- Three of these stand on the rim of an air gripper and keep a lifted wafer or foil off the metal, without letting it slide.
- Each goes into a blind hole in the aluminium rim, which is anodised, inside the hole too: 3.5 mm diameter, 5 mm deep to the drill's shoulder, with a 0.3 mm chamfer.
- Datum: the rim face. The narrowest rim is 6 mm wide, broken edges included, with the hole in its middle; an overhang of up to 0.5 mm a side is allowed.
- The sheet should rest 0.8 to 1 mm above the rim.
- Worst load on one piece: 2.9 N pressing it in and 0.45 N sideways. Nothing pulls it out in service.
- Static must drain away, and the sheet must release when the air stops.
- Fitted by hand without glue; dry indoor air.
- 4,800 needed each year.

Nothing pulls on the spacer in service, so friction in the hole is enough and glue would only hinder replacement. The 3.3 mm stem carries three barbs of 3.9 mm, which is 0.2 mm a side over the hole. It is stout enough to push in without folding. At 4.5 mm long it stops short of the hole's 5 mm depth, so the head can seat.

A blind hole traps air. A groove 0.8 mm wide along the stem cuts through the barbs and lets it out.

The head is 6 mm across, the width of the narrowest rim, and 0.9 mm high. With its rounded edge and slot, about 21 mm² touches the sheet, so 2.9 N gives 0.14 N/mm². The slot, 0.7 mm wide and 0.4 mm deep, lets air in under the sheet for release.

Antistatic silicone gives grip and can carry charge off the sheet. It is compression moulded, with the mould parting under the head.

Static needs a way on from the silicone into the metal. In a hole that is anodised inside, the spacer touches only the film, which insulates, and static does not drain reliably. The designer of the gripper's body is therefore asked to drill the three holes, 3.5 mm in diameter and 5 mm deep, after anodising, so that the barbs bear on bare aluminium, and to leave one M4 mounting thread bare for a screw that earths the body. The need is met only with both.

CAD program (CadQuery, mm):

```python
"""Rim spacer. The head stands on z = 0, and the barbed stem points to -z."""

import cadquery as cq

RIM_SPACER_D = 6
RIM_SPACER_H = 0.9
SLOT_W, SLOT_DEPTH = 0.7, 0.4
SPACER_HOLE_D = 3.5
STEM_D, STEM_L = 3.3, 4.5  # stout, so that it goes in without folding
STEM_BARBS, STEM_BARB_PITCH, STEM_BARB_RAMP, STEM_BARB_LAND = 3, 1.4, 0.5, 0.7
STEM_SQUEEZE = 0.4  # the barbs' diameter over that of the hole
VENT_W, VENT_R = 0.8, 1.45  # groove along the stem that lets the air out of the blind hole: width, and its floor from the axis
SPACER_EDGE = 0.2

core, crest, barb_h = STEM_D / 2, (SPACER_HOLE_D + STEM_SQUEEZE) / 2, STEM_BARB_RAMP + STEM_BARB_LAND

# Stem, barbs and vent
outline = [(0, -STEM_L)]
for k in range(STEM_BARBS):
    z = k * STEM_BARB_PITCH - STEM_L
    outline += [(core, z), (crest, z + STEM_BARB_RAMP), (crest, z + barb_h), (core, z + barb_h)]
outline += [(core, 0), (0, 0)]
vent = cq.Workplane(origin=(0, VENT_R, -STEM_L)).box(VENT_W, crest, STEM_L, centered=(True, False, False))
stem = cq.Workplane("XZ").polyline(outline).close().revolve(360, (0, 0), (0, 1)).cut(vent)

# Slotted head
slot = cq.Workplane(origin=(0, 0, RIM_SPACER_H - SLOT_DEPTH)).box(
    RIM_SPACER_D + 1, SLOT_W, SLOT_DEPTH, centered=(True, True, False)
)
head = (
    cq.Workplane("XY")
    .circle(RIM_SPACER_D / 2)
    .extrude(RIM_SPACER_H)
    .faces(">Z")
    .edges()
    .fillet(SPACER_EDGE)
    .cut(slot)
)

result = stem.union(head)
```
